A glider's wing panel needs a mount on its round pressure hull, and the aerial lead must pass through that mount. Take y outward from the hull's axis, x forward from the leading edge and z across the wing.

- Hull radius 100 mm, with blind M5 threads at x −6 and −94, z ±10.
- Lead fitting at x −42: a 16 mm flange from y 99 to 102, then a 4 mm solder cup to 106. The joint must be sealed in resin, and the lead is 2.4 mm thick.
- The panel starts at y 175, with a 100 mm chord and 12 mm thickness. Its two pockets, centred at x −25.5 and −58.5, are 22.2 wide, 6.1 high and 41 deep.
- A hand may pull 100 N across the wing at y 535.
- Months in seawater, bolted to painted aluminium.
- 24 a year.

One solid piece carries the pull from panel to hull. I mill it from 6061-T6 and anodise it black; the screw holes are cut afterwards, so bare metal bonds it electrically to the hull.

Two tongues, 22 × 6 mm and 38 long, enter the panel. The pull bends them with 100 × 0.36 = 36 N·m, which is 136 MPa. The stub keeps the panel's section down to a 110 × 32 mm flange, whose underside is a saddle on the hull. Rocking on the flange's edge loads the far pair of M5 screws with about 840 N each.

A 19 mm pocket leaves 1.5 mm of resin round and over the fitting's flange. From there a 6.8 mm way runs out between the tongues. It leaves 2.4 mm of metal above and below.

The model, in build123d:

```python
"""Wing root. Its flange is a saddle on the hull, screwed on from outside; the origin is on the hull's axis."""

from build123d import *

PORT = (0, 1, 0)
SIDES = (1, -1)
LEAD_IN = 0.5
CLEAR = {3: 3.4, 4: 4.5, 5: 5.5}  # ISO 273 medium holes
SUNK_HEAD, SUNK_BY = 2.24, 0.2  # ISO 10642 head in diameters, and how far it lies under the skin
HULL_R = 100
SEAT_R = 93
CHORD = 100
WING_T = 12
CREST = 30
TRAILING_T = 1.2
FLANGE_Y, FLANGE, STUB_END = 106, (110, 32), 175
TONGUES, TONGUE = (-25.5, -58.5), (22, 38, 6)
ROOT_SCREW_X = (-6, -94)
ROOT_SCREW_Z = 10
COAX_X = -42
FEED_Y = 99
ROOT_WAY = 6.8
ROOT_POCKET = (19, 4.5)


def spot(point, way, across=None):
    """A place whose z axis points along the way."""
    return Plane(origin=point, z_dir=way, x_dir=across or (PORT if abs(way[0]) > 0.9 else None)).location


def lower(places, depth):
    return [place * Pos(0, 0, -depth) for place in places]


ROOT_SCREWS = [spot((x, FLANGE_Y - SUNK_BY, s * ROOT_SCREW_Z), PORT) for x in ROOT_SCREW_X for s in SIDES]
FEED = spot((COAX_X, FEED_Y, 0), PORT)


def drill(places, d, depth, start=0):
    with Locations(*lower(places, start)):
        Cylinder(d / 2, depth - start, align=(Align.CENTER, Align.CENTER, Align.MAX), mode=Mode.SUBTRACT)


def sink(places, d):
    """A 90 degree countersink of that diameter at the places."""
    with Locations(*lower(places, -1)):
        Cone(0, d / 2 + 1, d / 2 + 1, align=(Align.CENTER, Align.CENTER, Align.MAX), mode=Mode.SUBTRACT)


def sunk_holes(places, d, depth):
    drill(places, CLEAR[d], depth, -LEAD_IN)
    sink(places, SUNK_HEAD * d)


def aerofoil(thickness=WING_T, whole=False):
    """An elliptic nose to the crest and an arc to the trailing edge; the leading edge is the origin."""
    with BuildSketch() as foil:
        with BuildLine():
            EllipticalCenterArc((-CREST, 0), CREST, thickness / 2)
            TangentArc((-CREST, thickness / 2), (-CHORD, TRAILING_T / 2), tangent=(-1, 0))
            Polyline((-CHORD, TRAILING_T / 2), (-CHORD, 0), (0, 0))
        make_face()
        if whole:
            mirror(about=Plane.XZ)
    return foil.sketch


with BuildPart() as root:
    with BuildSketch(Plane.XZ.offset(-FLANGE_Y)):
        with Locations((-CHORD / 2, 0)):
            RectangleRounded(*FLANGE, 5)
    extrude(amount=FLANGE_Y - SEAT_R)
    Cylinder(HULL_R, 3 * CHORD, rotation=(0, 90, 0), mode=Mode.SUBTRACT)
    extrude(Plane.XZ.offset(-FLANGE_Y) * aerofoil(whole=True), amount=STUB_END - FLANGE_Y, dir=PORT)
    with Locations(*((x, STUB_END + TONGUE[1] / 2, 0) for x in TONGUES)):
        Box(*TONGUE)
    sunk_holes(ROOT_SCREWS, 5, FLANGE_Y - SEAT_R)
    drill([FEED], ROOT_POCKET[0], 0, -ROOT_POCKET[1])
    drill([FEED], ROOT_WAY, 0, FEED_Y - STUB_END)

result = root.part
```
